Inside a drone's hub, live parts at 88.8 V must stand round a vertical filler tube of 120 mm diameter. Design their insulating support. Heights are from the floor plate, which has a 124 mm hole round the tube. A negative copper ring rests at 19 mm, a positive one at 35 mm and a circuit board with a 130 mm bore at 82 mm. Each has four holes for 2.9 mm tapping screws at 70.5 mm radius: the negative ring's start at 0 degrees, the positive's at 45, the board's at 22.5. Both rings have a 154 mm bore, from which ears reach in to 65.5 mm radius for these holes. Screws also come up through the floor under the board's four. Eight fuse ends need M5 threads at 37 mm height, one per arm (22.5 degrees, then every 45), 116 mm out along the arm and 11 mm to its left. An O-ring, 119 x 4 mm, must seal the tube near the floor against dust and water. 25 a year.

One printed part can hold three levels, eight fuse ends and a seal in register, and at 25 a year sintered PA12 needs no tool. It also insulates.

The core is a sleeve with a 2.5 mm wall, 129 mm outside, which ends level with the board's underside at 82 mm. Its foot is thickened round a groove of 63.2 mm radius. That leaves 3.2 mm between groove and tube for the 4 mm O-ring, a squeeze of a fifth.

Twelve posts, 9 mm in diameter, stand on the 70.5 mm radius in three sets of four, ending at 19, 35 and 82 mm. Ribs tie them to the sleeve. Each has a 2.3 mm pilot hole, 10 mm deep; the board's posts have one at the bottom too.

The fuse posts stand alone further out and see the torque of tightening. They are 13 mm thick, take melted-in M5 inserts and are braced to the sleeve's foot by ribs 12 mm wide and 10 mm high. Ribs 6 mm wide would be too slender: 2 N m on an M5 screw would bend one sideways at 33 MPa, where PA12 breaks at about 48, and by the rib alone the post would turn some 15 degrees. The width of 12 mm leaves 8 MPa and 2 degrees. Four of the ribs pass the board's posts by 0.5 mm, a slit that may sinter shut without harm.

The part in build123d (millimetres):

```python
"""Bus carrier. Bedded on silicone. It seals round the filler tube, and its outer posts carry the arms' fuses."""

import math
from build123d import *

ARM_COUNT = 8
ARM_STEP = 360 / ARM_COUNT
HUB_HALF = 62  # half of the room between the plates
HUB_BORE = 124
RING_GROOVE = (63.2, 4.8)
TUBE_WAY = 61
RING_Z = (5, 45)  # the first is the O-ring's height above the floor plate; the second is not used here
BUS_BORE = 154
BUS_THICK = 2
BUS_Z = (-43, -27)  # undersides of the minus and the plus ring, from a level HUB_HALF above the floor plate; the part's own z = 0 is the floor plate
BUS_POST_RADIUS, BUS_POST_D = 70.5, 9
LUG_RADIUS = 116
LUG_SIDE = 11
FUSE_POST_D = 13
BOARD_Z = 20  # underside of the board, from the same level as BUS_Z
TAPPING_PILOT = 2.3
UP, DOWN = (Align.CENTER, Align.CENTER, Align.MIN), (Align.CENTER, Align.CENTER, Align.MAX)
CUT = Mode.SUBTRACT


def polar(radius, angle, about=(0, 0)):
    return about[0] + radius * math.cos(math.radians(angle)), about[1] + radius * math.sin(math.radians(angle))


def circle_of(diameter, count, start=0):
    return [polar(diameter / 2, start + 360 * k / count) for k in range(count)]


def outline(*corners):
    """A sketch through corners (x, y), or (x, y, radius) where they are rounded."""
    with BuildSketch() as sketch:
        Polygon(*[corner[:2] for corner in corners], align=None)
        for x, y, *radius in corners:
            if radius:
                fillet(sketch.vertices().sort_by_distance((x, y, 0))[0], *radius)
    return sketch.sketch


ARM_ANGLES = [ARM_STEP * (k + 0.5) for k in range(ARM_COUNT)]
BOARD_POSTS = circle_of(2 * BUS_POST_RADIUS, 4, ARM_STEP / 2)


def ring_groove(z):
    """Down the bore that the filler tube passes, round an O-ring's groove."""
    radius, width = RING_GROOVE
    return (TUBE_WAY, z + width / 2), (radius, z + width / 2), (radius, z - width / 2), (TUBE_WAY, z - width / 2)


wall, z, fuse_top = HUB_BORE / 2 + 2.5, RING_Z[0], HUB_HALF + BUS_Z[1] + BUS_THICK
with BuildPart() as carrier:
    revolve(Plane.XZ * outline((HUB_BORE / 2, 0), (BUS_BORE / 2 - 1, 0), (BUS_BORE / 2 - 1, 3), (wall + 1.5, 3), (wall + 1.5, z + 5), (wall, z + 7), (wall, HUB_HALF + BOARD_Z),
                               (HUB_BORE / 2, HUB_HALF + BOARD_Z), (HUB_BORE / 2, z + 7), (TUBE_WAY, z + 5), *ring_groove(z), (TUBE_WAY, 1)), Axis.Z)
    for start, top in ((0, BUS_Z[0]), (ARM_STEP, BUS_Z[1]), (ARM_STEP / 2, BOARD_Z)):
        with PolarLocations(BUS_POST_RADIUS, 4, start):
            Cylinder(BUS_POST_D / 2, HUB_HALF + top, align=UP)
            Box(BUS_POST_RADIUS - wall + 0.5, 3, HUB_HALF + top, align=(Align.MAX, Align.CENTER, Align.MIN))
            with Locations((0, 0, HUB_HALF + top)):
                Cylinder(TAPPING_PILOT / 2, 10, align=DOWN, mode=CUT)
    with PolarLocations(0, ARM_COUNT, ARM_ANGLES[0]), Locations((LUG_RADIUS, LUG_SIDE)):
        Cylinder(FUSE_POST_D / 2, fuse_top, align=UP)
        Box(LUG_RADIUS - wall + 1, 12, 10, align=(Align.MAX, Align.CENTER, Align.MIN))  # wide against the screw's torque; its whole width meets the round foot, short of the groove
        with Locations((0, 0, fuse_top)):
            Cylinder(6 / 2, 9.5, align=DOWN, mode=CUT)
    with Locations(*BOARD_POSTS):
        Cylinder(TAPPING_PILOT / 2, 10, align=UP, mode=CUT)

result = carrier.part
```
